A steered wheel on our cart must come to a hard stop at 30 degrees either way. The stop turns with the kingpin and should hit the plate that holds the pin's lower bush.

Heights count from the stub axle's centreline, distances from the kingpin's axis. The pin is 20 mm thick from 12.5 to 27 mm up, and is weldable steel. The bush's flange, 28 mm across, starts at 27 mm. The plate lies from 30 to 36 mm, with the beam above it. Its rear edge is straight and stands 19 mm behind the axis; it is usable to 18 mm on either side.

The worst case is a bump on one wheel while reversing on full lock. I put that at 60 N m about the pin, still to be tested. Mud and stones are about. Two a year.

One finger behind the pin can serve both locks: its left corner meets the plate's edge one way, its right corner the other. For a finger 10 mm wide, the inner face must stand (38 + 10 sin 30°) / (2 cos 30°) = 24.8 mm from the axis. It then touches 16.7 mm to the side, still on the straight edge.

The shape is an L, laser-cut from 10 mm S355 and welded to the pin in a jig. The arm runs from 13 to 26.5 mm up, so it passes 0.5 mm under the bush's flange. The finger rises to 35 mm: 5 mm of overlap with the plate, and 1 mm short of the beam. The inner corner has a 2 mm radius to ease the stress there.

At 60 N m the edge pushes with 60 / 0.0167 = 3.6 kN. Bending both ways and pull add up to about 340 MPa at the arm's root, just under yield. That margin is thin, and I accept it for a rare bump.

The sum counts on the arm's whole end, 10 x 13.5 mm, being fused to the pin. A plain flat end would touch the round pin along one line and stand 1.3 mm off at the arm's sides, and a weld laid there could leave the middle loose. So both upright edges of the end have a 4 mm bevel at 45 degrees, ground after the laser cutting. That leaves a nose 2 mm wide against the pin, and the weld goes right through, from both sides. Any bead on the arm's top is ground flush, or it would rub on the bush's flange 0.5 mm above.

The part in OpenSCAD (millimetres):

```openscad
// Lock stop. Welded behind the kingpin, its origin on the stub axle's line and y up; at either lock its finger meets the rear edge of the bottom lug.

$fn = 96;
eps = 0.1;

TYRE_R = 130;
AXLE_Z = TYRE_R;
BEAM_H = 20;
BEAM_Z = 176;
BEAM_FOOT = BEAM_Z - BEAM_H / 2;
LUG_T = 6;
LUG_W = 38;
BUSH_T = 3;
HARD_LOCK = 30;
LOCK_STOP_T = 10;
LOCK_STOP_Z = 143;
KINGPIN_D = 20;
THRUST_Z = BEAM_FOOT - LUG_T - BUSH_T;

root = KINGPIN_D / 2;
reach = (LUG_W + LOCK_STOP_T * sin(HARD_LOCK)) / 2 / cos(HARD_LOCK);
foot = LOCK_STOP_Z - AXLE_Z;
shoulder = THRUST_Z - 0.5 - AXLE_Z;
tip = BEAM_FOOT - 1 - AXLE_Z;

inner_r = 2;
outer_r = 4;
bevel = 4;

module finger() {
    hull() {
        translate([reach, foot])
            square([LOCK_STOP_T - outer_r, tip - foot]);
        for (y = [foot + outer_r, tip - outer_r])
            translate([reach + LOCK_STOP_T - outer_r, y])
                circle(r = outer_r);
    }
}

module outline() {
    offset(r = -inner_r) offset(delta = inner_r)
        union() {
            translate([root, foot])
                square([reach - root + eps, shoulder - foot]);
            finger();
        }
}

difference() {
    linear_extrude(height = LOCK_STOP_T)
        outline();

    // bevels, so that the weld to the pin goes right through; its top is ground flush
    for (z = [0, LOCK_STOP_T])
        translate([root, (foot + shoulder) / 2, z])
            rotate([0, 45, 0])
                cube([bevel * sqrt(2), shoulder - foot + 2 * eps, bevel * sqrt(2)], center = true);
}
```
